Inside the vacuum space of a steel carafe lies a getter, a sintered pellet 8 mm across and 3 mm thick with its upper edge rounded by 1 mm. It must stay in place for the jug's whole life, through furnace heat and knocks, while gas can still reach it. The part to design holds it on the jug's stainless floor.

The seat is a cone that slopes at 11 degrees, and the pellet's centre lies 51 mm from the jug's axis. An even zone 24 mm across is free there, with 10 mm of height above it. Nobody can reach the part once the jug is closed. 100,000 are needed each year.

The pellet has to be caged, not sealed. A small hat does this: a cup over the pellet and a flange to weld down. I draw it from 0.4 mm 304 stainless, which spot-welds to the floor and stands the furnace.

The cup is 8.4 mm inside, leaving 0.2 mm round the pellet, and 3 mm deep, so the pellet can't rattle up and down. A 2.5 mm hole in the top lets gas in and is far too small for the pellet to leave.

The flange is 24 mm across, as wide as the even zone allows. That leaves more than 6 mm of flat ring round the cup for the electrodes. On the conical seat the floor falls away by about 0.3 mm at the flange's sides; the thin sheet is pulled down by that much in welding. The corners are rounded for drawing.

CAD program (CadQuery, mm):

```python
"""Getter cap."""

import cadquery as cq

THIN_SHEET = 0.4
GETTER_D, GETTER_H, CAP_R, CAP_VENT_D = 8, 3, 12, 2.5
PLAY = 0.2

CUP_R = GETTER_D / 2 + PLAY + THIN_SHEET
FOOT_R, CROWN_R = 1, 1.4  # bend radii on the outer face
FOOT_IN_R, CROWN_IN_R = FOOT_R + THIN_SHEET, CROWN_R - THIN_SHEET

cap = (
    cq.Workplane("XZ")
    # outer face, from the rim to the vent
    .moveTo(CAP_R, THIN_SHEET)
    .lineTo(CUP_R + FOOT_R, THIN_SHEET)
    .tangentArcPoint((-FOOT_R, FOOT_R))
    .lineTo(CUP_R, GETTER_H + THIN_SHEET - CROWN_R)
    .tangentArcPoint((-CROWN_R, CROWN_R))
    .lineTo(CAP_VENT_D / 2, GETTER_H + THIN_SHEET)
    # inner face, back to the rim
    .lineTo(CAP_VENT_D / 2, GETTER_H)
    .lineTo(CUP_R - CROWN_R, GETTER_H)
    .tangentArcPoint((CROWN_IN_R, -CROWN_IN_R))
    .lineTo(CUP_R - THIN_SHEET, FOOT_IN_R)
    .tangentArcPoint((FOOT_IN_R, -FOOT_IN_R))
    .lineTo(CAP_R, 0)
    .close()
    .revolve(360, (0, 0, 0), (0, 1, 0))
)

result = cap
```
